Case of a sealed power converter that hangs on a wall and sheds 50 W into still air at 35 °C. Datum: z from the wall, x from mid-width, y from the terminal end.
- Wall: six M5 screws, heads 10 mm across, at x ±61, 79 pitch, centred on the length.
- Circuit board, 86 wide, y 10 to 204, back at z 48.5. Ten M3 screws at x ±23.5, y 30 to 198 in steps of 42, need 5.5 of thread.
- Heat leaves the board's back at x ±23.5 through pads 16 wide, pressed to 1.2.
- Behind the board: solder 1.5 high at y 18, out to x ±35; wire ends and strips up to 2 high at x ±11 and ±37.
- End covers, 101 wide, z 3.2 to 57.5: M3 screws at x ±47, z 7 and 53.5, 7.5 of thread.
- Resin is poured from the wall side.
- Room 230 x 140 x 70 mm; 6,000 a year.

Fins, flanges and screw ports all run lengthwise, so one extruded 6063-T6 section gives them together. The side toward the wall stays open for the board screws and the resin. Walls are 2.2 mm, the roof 2.8 and the flanges 3.

Heat enters two rails, 14 mm wide, under the roof. They are milled to z 49.7 round ten lands left at z 48.5, which seat the board and set the pads' 1.2 mm. The rails lie under the fifth fin from the middle (5 x 4.7 = 23.5), so the 8 mm drillings end under a fin, with 1 mm of roof besides. Over the first 24 mm the rails are cut back to z 53.5, which leaves 3.5 mm above the solder.

The ports are slit, so the die needs no hollow core, and are tapped 10 deep. The wall slots open outward, and the side fins stop at x 56, where the screw heads begin.

The model, in FreeCAD:

```python
"""Housing. Here y runs from mid-length, so the terminal end lies at y = -110; x and z are as in the brief."""

import math
import FreeCAD as App
import Part
from FreeCAD import Vector

LENGTH, WIDTH, HEIGHT = 220, 127, 63
FRONT, BACK = -LENGTH / 2, LENGTH / 2
WALL_X, ROOF_Z = 50.5, 57.5
WALL, ROOF, FLANGE = 2.2, 2.8, 3
INNER_X, CEILING_Z = WALL_X - WALL, ROOF_Z - ROOF
FINS, FIN_PITCH, FIN_ROOT, FIN_TIP, FIN_BLEND = 21, 4.7, 2.2, 1.4, 0.6
CORNER_FIN, CORNER_FIN_LEAN = 4.5, 30
SIDE_FINS, SIDE_PITCH, MID_Z = 9, 5, 32.5
BULGE_X, BULGE_R = 56, 80  # the side fins end on this arc
FLANGE_R, SLOT_W, SLOT_PITCH, SLOT_ROWS = 7, 5.5, 79, 120  # open slots for M4 or M5 screws; in rows 122 apart, heads and drivers to 10 across pass the fins
PORT_X, PORT_HIGH, PORT_LOW = 47, 53.5, 7
PORT_CORE, PORT_BOSS, PORT_SLIT, PORT_THREAD = 2.5, 6.4, 1.5, 10  # M3 screw ports
PORTS = [(x, z) for z in (PORT_HIGH, PORT_LOW) for x in (-PORT_X, PORT_X)]
RAIL_X, RAIL_W, RAIL_Z = 5 * FIN_PITCH, 14, 48  # heat rails under the roof, as extruded
LAND_D, LAND_Z, LAND_H = 6, RAIL_Z + 0.5, 1.2  # the rails are faced round ten lands, which carry the board and locate the pads
SEAT_Z = LAND_Z + LAND_H
RELIEF, RELIEF_Z = 24, 53.5  # the rails are cut back over the solder at the terminal end
RAIL_THREAD, RAIL_DRILL = 7, 8
BOARD_Y = FRONT + 10
PHASE_PITCH, FIRST_SCREW = 42, 20
SCREW_YS = [FIRST_SCREW + k * PHASE_PITCH for k in range(5)]
BOARD_SCREWS = [(x, y) for x in (-RAIL_X, RAIL_X) for y in SCREW_YS]
LANDS = [Vector(x, BOARD_Y + y, LAND_Z) for x, y in BOARD_SCREWS]
ORIGIN, ALONG, UP = Vector(0, 0, 0), Vector(0, 1, 0), Vector(0, 0, 1)


def fin(height):
    """A tapered fin with a round tip, standing on the origin, as long as the housing."""
    neck = height - FIN_TIP / 2
    points = [Vector(x, FRONT, z) for x, z in
              ((FIN_TIP / 2, neck), (FIN_ROOT / 2, 0), (-FIN_ROOT / 2, 0), (-FIN_TIP / 2, neck))]
    tip = Part.Arc(points[-1], Vector(0, FRONT, height), points[0]).toShape()
    outline = Part.Wire(Part.makePolygon(points).Edges + [tip])
    return Part.Face(outline).extrude(ALONG * LENGTH)


def long_edges(shape, x_min, x_max, z_min=0, z_max=HEIGHT):
    """The full-length edges within a window of the section."""
    return [e for e in shape.Edges
            if e.Length > LENGTH - 0.01
            and x_min - 0.01 < e.CenterOfMass.x < x_max + 0.01
            and z_min - 0.01 < e.CenterOfMass.z < z_max + 0.01]


def housing_section():
    """The extruded section, x across and z up."""
    rises = [(k - (SIDE_FINS - 1) / 2) * SIDE_PITCH for k in range(SIDE_FINS)]
    side_fins = [fin(BULGE_X - BULGE_R + math.sqrt(BULGE_R**2 - z**2) - WALL_X)
                 .rotated(ORIGIN, ALONG, 90).translated(Vector(WALL_X, 0, MID_Z + z)) for z in rises]
    corners = [(0, CEILING_Z), (INNER_X, CEILING_Z), (INNER_X, 0), (WIDTH / 2, 0), (WIDTH / 2, FLANGE),
               (WALL_X, FLANGE), (WALL_X, ROOF_Z), (0, ROOF_Z), (0, CEILING_Z)]
    outline = Part.makePolygon([Vector(x, FRONT, z) for x, z in corners])
    half = Part.Face(outline).extrude(ALONG * LENGTH)
    half = half.makeFillet(1.2, long_edges(half, WIDTH / 2, WIDTH / 2))
    half = half.multiFuse(side_fins).removeSplitter()
    half = half.makeFillet(FIN_BLEND, long_edges(half, WALL_X, WALL_X, FLANGE, CEILING_Z))

    corner_fin = fin(CORNER_FIN).rotated(ORIGIN, ALONG, CORNER_FIN_LEAN)
    corner_fin.translate(Vector(INNER_X + 1, 0, ROOF_Z - 2))
    rail = Part.makeBox(RAIL_W, LENGTH, CEILING_Z - RAIL_Z, Vector(RAIL_X - RAIL_W / 2, FRONT, RAIL_Z))
    half = half.multiFuse([corner_fin, rail]).removeSplitter()
    half = half.makeFillet(FIN_BLEND, long_edges(half, RAIL_X - RAIL_W, RAIL_X + RAIL_W))

    bosses = [Part.makeCylinder(PORT_BOSS / 2, LENGTH, Vector(x, FRONT, z), ALONG) for x, z in PORTS[1::2]]
    half = half.multiFuse(bosses).removeSplitter()
    core = Part.makeCylinder(PORT_CORE / 2, LENGTH, Vector(0, FRONT, 0), ALONG)
    slit = Part.makeBox(PORT_BOSS, LENGTH, PORT_SLIT, Vector(0, FRONT, -PORT_SLIT / 2))
    port = core.fuse(slit)
    for (x, z), turn in zip(PORTS[1::2], (135, 150)):
        half = half.cut(port.rotated(ORIGIN, ALONG, turn).translated(Vector(x, 0, z)))

    section = half.fuse(half.mirror(ORIGIN, Vector(1, 0, 0))).removeSplitter()
    top_fin = fin(HEIGHT - ROOF_Z)
    top_fins = [top_fin.translated(Vector((k - (FINS - 1) / 2) * FIN_PITCH, 0, ROOF_Z)) for k in range(FINS)]
    section = section.multiFuse(top_fins).removeSplitter()
    return section.makeFillet(FIN_BLEND, long_edges(section, -INNER_X, INNER_X, ROOF_Z, ROOF_Z))


def rail_cuts():
    """What the mill takes off the heat rails."""
    width = RAIL_W + 2
    facing = [Part.makeBox(width, LENGTH, SEAT_Z - RAIL_Z, Vector(x - width / 2, FRONT, RAIL_Z))
              for x in (-RAIL_X, RAIL_X)]
    cuts = facing[0].fuse(facing[1])
    for land in LANDS:
        cuts = cuts.cut(Part.makeCylinder(LAND_D / 2, LAND_H, land))
    relief = Part.makeBox(2 * RAIL_X + width, RELIEF, RELIEF_Z - RAIL_Z,
                          Vector(-RAIL_X - width / 2, FRONT, RAIL_Z))
    return cuts.fuse(relief).removeSplitter()


housing = housing_section()

# flange corners and mounting slots
plate = Part.makeBox(WIDTH, LENGTH, FLANGE, Vector(-WIDTH / 2, FRONT, 0))
rounded = plate.makeFillet(FLANGE_R, [e for e in plate.Edges if abs(e.Length - FLANGE) < 0.01])
housing = housing.cut(plate.cut(rounded))
slot = Part.makeCylinder(SLOT_W / 2, FLANGE, Vector(SLOT_ROWS / 2, 0, 0))
slot = slot.fuse(Part.makeBox(10, SLOT_W, FLANGE, Vector(SLOT_ROWS / 2, -SLOT_W / 2, 0)))
for turn in (0, 180):
    for y in (-SLOT_PITCH, 0, SLOT_PITCH):
        housing = housing.cut(slot.rotated(ORIGIN, UP, turn).translated(Vector(0, y, 0)))

housing = housing.cut(rail_cuts())
for land in LANDS:
    housing = housing.cut(Part.makeCylinder(1.5, RAIL_THREAD, land))
    housing = housing.cut(Part.makeCylinder(PORT_CORE / 2, RAIL_DRILL, land))
for y in (FRONT, BACK):
    for x, z in PORTS:
        housing = housing.cut(Part.makeCylinder(1.5, 2 * PORT_THREAD, Vector(x, y - PORT_THREAD, z), ALONG))

result = housing.removeSplitter()
Part.show(result)
```
